In a ball launcher, this rotor hub carries three flat blades that push table tennis balls out of a hopper. Heights are along its axis from the front face of a fixed plate, positive toward the balls.

- Turns on a fixed ABS post that tapers from 11.4 mm diameter at 14 mm to 11.1 mm at 25 mm. A retaining disc sits at 25.3 mm.
- Driven by a gear behind the plate. The gear's sleeve, 16.4 mm across, surrounds the post up to 13.8 mm. Its three dogs, 120° apart and 2.4 mm wide, reach 14.8 mm radius and end at 0.
- Goes in from the front through a 31 mm hole in the plate, which is 2.5 mm thick.
- Blades: undersides at 22 mm, 3 mm thick, central opening 15.6 mm. Each has a 2.6 mm peg and a 2.2 mm tapping screw at 11 mm radius, 28° either side of its centreline. Seen from the balls, the peg lies anticlockwise of it and the screw clockwise.
- Up to 30 rpm, and 0.83 N m at a jam. Dry, dusty, no lubrication service.
- 10,000 a year.

The hub must run on the post, clear the gear's sleeve and take 0.83 N m from three dogs. A cup moulded in PA6 does all three, and nylon runs dry on the post.

The cup is 30 mm across with walls of about 2 mm, and reaches from −8 to 22 mm. Its bore bears on the post from 14 to 25 mm, follows the taper and leaves 0.3 mm on the diameter. The same boss stands up through the blades and centres them.

Three notches 2.6 mm wide take the dogs over 8 mm of height. At about 14 mm radius each dog pushes with 0.83 / (3 · 0.014) = 20 N. The foot flares by 3° to 30.8 mm, so that the mould's halves can shut off in the notches, and it still passes the 31 mm hole.

The top is 2.5 mm thick. A rib under each screw deepens its hole to 6 mm. The peg holes beside them are 2.7 mm.

The part in CadQuery (millimetres):

```python
"""Pickup wheel."""

import math
import cadquery as cq

DRAFT, SHUT_OFF = 0.6, 3  # on walls, and on the edges of openings, where a mould's halves shut on each other
WALL, SKIN = 2.5, 2.2  # large mouldings, small housings
PLAY, RUN = 0.2, 0.3  # between mouldings: on faces, and on the diameter of a bearing
PILOT = {2.2: 1.85, 2.9: 2.4}  # mouths of the cored holes for tapping screws
POST_D, SLEEVE_D, SLEEVE_TOP = 12, 16.4, 13.8
HUB_D, HUB_FOOT, HUB_FOOT_D, DOG = 30, -8, 30.8, 2.4
FINGER_Z = (22, 25)
FINGER_FIXING = (11, 28)
FINGER_PEG = 2.6
FEED_LEVELS = (-3.2, -7.2, -11.7)
MAIN_FACE = 4.2


def tan(angle):
    return math.tan(math.radians(angle))


def polar(r, angle, centre=(0, 0)):
    return (centre[0] + r * math.cos(math.radians(angle)), centre[1] + r * math.sin(math.radians(angle)))


MAIN_BACK = FEED_LEVELS[2] - MAIN_FACE


def drafted(d, start, z):
    """The radius at level z of a round wall that has diameter d at level start."""
    return d / 2 - abs(z - start) * tan(DRAFT)


def post_bore(z):
    return POST_D + RUN - 2 * (z - MAIN_BACK + PLAY) * tan(DRAFT)


top, bearing = FINGER_Z[0], SLEEVE_TOP + PLAY
roof = top - WALL
room_d = HUB_D - 2 * SKIN + 0.4
sleeve_d = SLEEVE_D - 1
bore_d = post_bore(bearing)
lead_in = 0.3

# The hub's foot flares, so that the mould shuts off in its notches.
flare_top = HUB_FOOT + (HUB_FOOT_D - HUB_D) / 2 / (tan(SHUT_OFF) - tan(DRAFT))
# A chamfer in the mouth of the bore
lead_in_top = bearing + lead_in / (1 - tan(DRAFT))

body = (
    cq.Workplane("XZ")
    .polyline(
        [
            (HUB_FOOT_D / 2, HUB_FOOT),
            (drafted(HUB_D, HUB_FOOT, flare_top), flare_top),
            (drafted(HUB_D, HUB_FOOT, top), top),
            (drafted(sleeve_d, roof, top), top),
            (drafted(sleeve_d, roof, FINGER_Z[1]), FINGER_Z[1]),
            (drafted(bore_d, bearing, FINGER_Z[1]), FINGER_Z[1]),
            (drafted(bore_d, bearing, lead_in_top), lead_in_top),
            (bore_d / 2 + lead_in, bearing),
            (drafted(sleeve_d, roof, bearing), bearing),
            (sleeve_d / 2, roof),
            (drafted(room_d, HUB_FOOT, roof), roof),
            (room_d / 2, HUB_FOOT),
        ]
    )
    .close()
    .revolve(360, (0, 0), (0, 1))
)

# One notch for each of the main gear's dogs.
for k in range(3):
    notch = (
        cq.Workplane("XY", origin=(0, 0, HUB_FOOT))
        .transformed(rotate=(0, 0, 120 * k))
        .center(HUB_D / 2 - 1.5, 0)
        .rect(5, DOG + PLAY)
        .extrude(1 - HUB_FOOT, taper=DRAFT)
    )
    body = body.cut(notch)

rib_in, rib_out = SLEEVE_D / 2 - 1.5, HUB_D / 2 - 1.5
for k in range(3):  # a rib under each finger's screw
    angle = 120 * k - FINGER_FIXING[1]
    under_roof = cq.Plane(
        origin=(*polar((rib_in + rib_out) / 2, angle), roof),
        xDir=(*polar(1, angle), 0),
        normal=(0, 0, -1),
    )
    rib = cq.Workplane(under_roof).rect(rib_out - rib_in, 4.6).extrude(roof - (top - 6), taper=DRAFT)
    pilot = cq.Solid.makeCone(
        PILOT[2.2] / 2,
        drafted(PILOT[2.2], top, top - 6),
        6,
        cq.Vector(*polar(FINGER_FIXING[0], angle), top),
        cq.Vector(0, 0, -1),
    )
    body = body.union(rib).cut(cq.Workplane(obj=pilot))

pegs = (
    cq.Workplane("XY", origin=(0, 0, roof))
    .polarArray(FINGER_FIXING[0], FINGER_FIXING[1], 360, 3)
    .circle((FINGER_PEG + 0.1) / 2)
    .extrude(WALL)
)

result = body.cut(pegs)
```
